An owner pulls a pool robot out of the water by this part, still full, with 250 N at the middle of the grip; under water it carries the floats that keep the robot upright. Its datum is the pivot axis, at the robot's middle. On each side a 10 mm pin, whose end narrows to 9.6 mm and has two flats 8 mm apart, comes from within, borne by a wall 152 mm out, and a bracket's face lies at 166 mm; the robot's lids reach 169 mm. In each upper corner goes a float about 120 mm wide, which fills the height from 173 to 257 mm, begins 75 mm from the middle, save for a pad that reaches to 70 mm and shows in a notch of the housing's end wall, and is fitted from outside, where a separate cover closes leg and float at 201 mm. Along the leg the cover is hollow to 210.5 mm; a 4.2 mm screw holds it to the pin, and another to the leg 161 mm above the pivot. It will lie in the sun; 40,000 a year.

The floats go in from the sides, so the handle can be one hollow ASA moulding. It parts in its own plane, and a long slide at each end forms a leg, a float housing and half of the grip. Walls are about 2.5 mm.

The legs stand at 190 mm to clear the lids, but the pins are held 49 mm inboard of the legs' middle. Each side therefore sees 125 N × 49 mm = 6.1 N·m. Two webs in each leg, 2 mm thick and 19 mm deep, take it at about 26 MPa without help from the shell. Stubs on the legs reach inward to the brackets and have flatted sockets, so the pins turn with the handle.

The grip is a closed box, 40 mm wide and 33 mm high. At its middle, 125 N × 152 mm gives about 6 MPa. The housings are open on top, where the floats show.

The part in CadQuery (millimetres):

```python
"""Handle."""

import math
import cadquery as cq

WALL = 2.5
RIB = 1.6
DRAFT, LEAST_DRAFT = 1.0, 0.6
LARGE, MEDIUM, SMALL = 4.2, 3.5, 2.9  # thread-forming screws
PILOT = {LARGE: 3.5, MEDIUM: 2.9, SMALL: 2.4}
BOSS = {LARGE: 9, MEDIUM: 7.5, SMALL: 6.4}
BRACKET_OUT = 166
PIN_D = 10
PIN_FLATS = 8
LEG_IN = 190
LEG_SEAM = 201
LEG_Y = 17
STUB_END = BRACKET_OUT + 0.5
STUB_NECK_D, STUB_NECK, STUB_SHOULDER = 15, 170, 173.5  # the neck dips into the bracket when the handle is set aslant
NECK = 170
RIM = 251
FLOAT_IN = 70
LEG_SCREW_Z = 161
LEG_WEB_Y, LEG_WEB_OUT = 9.9, 209.8  # two deep webs inside each leg
GRIP_BLEND = 5
ACROSS = "YZ"  # sketched in y and z, grown along x
ALONG = "XZ"  # sketched in x and z, grown along -y


def slope(degrees):
    return math.tan(math.radians(degrees))


def polar(radius, degrees):
    return radius * math.cos(math.radians(degrees)), radius * math.sin(math.radians(degrees))


def headings(circles):
    """The direction of the tangent from each circle (u, v, radius) to the next; a negative radius is passed clockwise."""
    pairs = zip(circles, circles[1:] + circles[:1])
    return [math.atan2(b[1] - a[1], b[0] - a[0]) + math.asin((a[2] - b[2]) / math.dist(a[:2], b[:2])) for a, b in pairs]


def touch(circle, heading):
    return circle[0] + circle[2] * math.sin(heading), circle[1] - circle[2] * math.cos(heading)


def swing(radius, arrives, leaves):
    return (leaves - arrives) % math.tau if radius > 0 else -((arrives - leaves) % math.tau)


def belt(circles):
    """The wire that runs anticlockwise round the circles like a belt."""
    ways, edges = headings(circles), []
    for k, here in enumerate(circles):
        if here[2]:
            turn = swing(here[2], ways[k - 1], ways[k])
            edges.append(cq.Edge.makeThreePointArc(*(cq.Vector(*touch(here, ways[k - 1] + turn * part)) for part in (0, 0.5, 1))))
        following = circles[(k + 1) % len(circles)]
        edges.append(cq.Edge.makeLine(cq.Vector(*touch(here, ways[k])), cq.Vector(*touch(following, ways[k]))))
    return cq.Wire.assembleEdges(edges)


def mitred(points, inset):
    """For each corner of an anticlockwise polygon: its place after the inset, its mitre, and whether it is convex."""
    points = [cq.Vector(*p) for p in points]
    result = []
    for before, here, after in zip(points[-1:] + points, points, points[1:] + points[:1]):
        a, b = (here - before).normalized(), (after - here).normalized()
        mitre = cq.Vector(-a.y - b.y, a.x + b.x) * (1 / (1 + a.dot(b)))
        result.append((here + mitre * inset, mitre, a.cross(b).z > 0))
    return result


def corners(*points):
    """A polygon through (u, v) or, with a rounded corner, (u, v, radius)."""
    if sum(a[0] * b[1] - a[1] * b[0] for a, b in zip(points, points[1:] + points[:1])) < 0:
        points = points[::-1]

    def outline(inset=0):
        circles = []
        for point, (place, mitre, convex) in zip(points, mitred([p[:2] for p in points], inset)):
            radius = point[2] if len(point) > 2 else 0
            radius = radius and (max(radius - inset, 0.3) if convex else -max(radius + inset, 0.3))
            circles.append((place.x + mitre.x * radius, place.y + mitre.y * radius, radius))
        return belt(circles)

    return outline


def paired(*half):
    """Points on the positive side, followed by their mirror images."""
    return *half, *((-p[0], *p[1:]) for p in reversed(half) if p[0])


def oblong(u0, u1, v0, v1):
    return corners((u0, v0), (u1, v0), (u1, v1), (u0, v1))


def centred(width, height, at=(0, 0)):
    return oblong(at[0] - width / 2, at[0] + width / 2, at[1] - height / 2, at[1] + height / 2)


def section(outline, level, inset, on):
    return outline(inset).moved(cq.Plane.named(on).location * cq.Location(cq.Vector(0, 0, level)))


def stepped(outline, levels, on=ACROSS):
    """The outline grown through (level, inset) pairs, for drafts and chamfers."""
    return cq.Workplane(obj=cq.Solid.makeLoft([section(outline, level, inset, on) for level, inset in levels], True))


def drafted(outline, start, end, draft=DRAFT, inset=0):
    """An extrusion that has its size at start and narrows toward end."""
    return stepped(outline, ((start, inset), (end, inset + abs(end - start) * slope(draft))))


def prism(outline, start, end, on=ACROSS, inset=0):
    return cq.Workplane(on).add(section(outline, start, inset, on)).toPending().extrude(end - start)


def peg(d, start, end, z=0, draft=DRAFT):
    """A round boss or hole along x that has its size at start and narrows toward end."""
    height = abs(end - start)
    way = cq.Vector(math.copysign(1, end - start), 0, 0)
    return cq.Workplane(obj=cq.Solid.makeCone(d / 2, d / 2 - height * slope(draft), height, cq.Vector(start, 0, z), way))


def pilot(size, start, end, z=0):
    """The cored hole in which a thread-forming screw cuts its thread."""
    return peg(PILOT[size], start, end, z, LEAST_DRAFT)


FLOAT_HALF = ((LEG_Y, NECK + 0.8), (70, RIM - 23, 22), (48, RIM + 5, 6), (0, RIM + 9, 200))
HOUSING = corners((0, NECK), *paired(*FLOAT_HALF))
GRIP = corners((0, NECK + 2), *paired((18, NECK + 2.8, 10), (20, NECK + 34, 12), (0, NECK + 35.5)))
END_NOTCH = corners(*paired((25, RIM - 22, 5), (41, RIM - 10, 8), (42, RIM + 15)))


def housing(inset, start, end):
    """The float's section, which grows toward the leg for its draft."""
    return stepped(HOUSING, [(x, inset + (LEG_SEAM - x) * slope(LEAST_DRAFT)) for x in (start, end)])


def crowned_end(inset):
    return prism(corners((FLOAT_IN, 0), (FLOAT_IN + 2.5, 80), (260, 80), (260, -80), (FLOAT_IN + 2.5, -80)), 0, 300, "XY", inset)


def leg(inset):
    """The inner half of a leg, with its sweep up into the float's housing."""
    front = corners((LEG_SEAM + 20, -LEG_Y - 5), (LEG_IN, -LEG_Y - 5), (LEG_IN, NECK - 1, 33), (140, NECK + 1.5), (140, NECK + 14), (LEG_SEAM + 20, NECK + 14))
    y = LEG_Y + 0.5 - inset
    body = stepped(front, [(-y, inset + 2.6), (-y + 2.4, inset + 0.4), (0, inset), (y - 2.4, inset + 0.4), (y, inset + 2.6)], ALONG)
    side = corners((0, -LEG_Y - 0.3), *paired((LEG_Y, -LEG_Y, 10), (LEG_Y, NECK + 12)))
    return body.intersect(stepped(side, [(x, inset + (LEG_SEAM - x) * slope(LEAST_DRAFT)) for x in (135, LEG_SEAM + 10)]))


def above_rim():
    return prism(corners(*paired((0, RIM + 1.2), (90, RIM - 1.2), (90, 300))), -260, 260)


def handle_room():
    """What is hollow in one half of the handle, open at the leg's outer side."""
    grip = drafted(GRIP, FLOAT_IN + 8, 0, LEAST_DRAFT, WALL - 0.2)
    notch = drafted(END_NOTCH, FLOAT_IN - 3, FLOAT_IN + 8, -DRAFT)
    stub = peg(17, LEG_IN + 5, STUB_SHOULDER + 1.5)
    return (
        housing(WALL, FLOAT_IN, LEG_SEAM + 10)
        .intersect(crowned_end(WALL))
        .union(leg(WALL).add(grip).add(notch).add(stub).add(pin_socket()))
    )


def pin_socket():
    """A round socket with two flats, which face along z."""
    r, v = (PIN_D - 0.2) / 2, (PIN_FLATS + 0.1) / 2
    u = math.sqrt(r * r - v * v)
    return (
        cq.Workplane(ACROSS, origin=(STUB_END, 0, 0))
        .moveTo(u, -v)
        .threePointArc((r, 0), (u, v))
        .lineTo(-u, v)
        .threePointArc((-r, 0), (-u, -v))
        .close()
        .extrude(STUB_SHOULDER + WALL - STUB_END)
    )


def make_handle():
    stub = (
        cq.Workplane("XY")
        .polyline([(STUB_END, 0), (STUB_END, STUB_NECK_D / 2), (STUB_NECK, STUB_NECK_D / 2), (STUB_SHOULDER, 11), (LEG_IN + 2, 11), (LEG_IN + 2, 0)])
        .close()
        .revolve(360, (0, 0, 0), (1, 0, 0))
    )
    blend = stepped(GRIP, [(FLOAT_IN + 1 - GRIP_BLEND + x, y - GRIP_BLEND + 0.1) for x, y in (polar(GRIP_BLEND, 90 - 20 * k) for k in range(5))])
    handle = (
        housing(0, FLOAT_IN, LEG_SEAM + 5)
        .intersect(crowned_end(0))
        .union(leg(0).add(stub).add(prism(GRIP, 0, FLOAT_IN + 2)))
        .union(blend.intersect(housing(0.3, FLOAT_IN - 10, FLOAT_IN + 2)))
        .cut(handle_room())
        .cut(above_rim())
    )

    inside = leg(1)
    handle = handle.union(peg(BOSS[LARGE], LEG_SEAM, 170, LEG_SCREW_Z, -LEAST_DRAFT).intersect(inside))
    for z in (40, 80, 120):
        handle = handle.union(drafted(centred(2 * LEG_Y - 2, RIB, at=(0, z)), LEG_IN + 1.5, LEG_SEAM - 1).intersect(inside))
    handle = handle.cut(pilot(LARGE, LEG_SEAM, LEG_SEAM - 16, LEG_SCREW_Z))

    beyond_seam = cq.Workplane(ACROSS, origin=(LEG_SEAM, 0, 0)).rect(600, 600).extrude(50)
    handle = handle.cut(beyond_seam)
    for y in (-LEG_WEB_Y, LEG_WEB_Y):
        handle = handle.union(drafted(oblong(y - 1, y + 1, -10, NECK - 2), LEG_WEB_OUT, 150, -LEAST_DRAFT).intersect(inside))
    return handle.mirror("YZ", union=True)


result = make_handle()
```
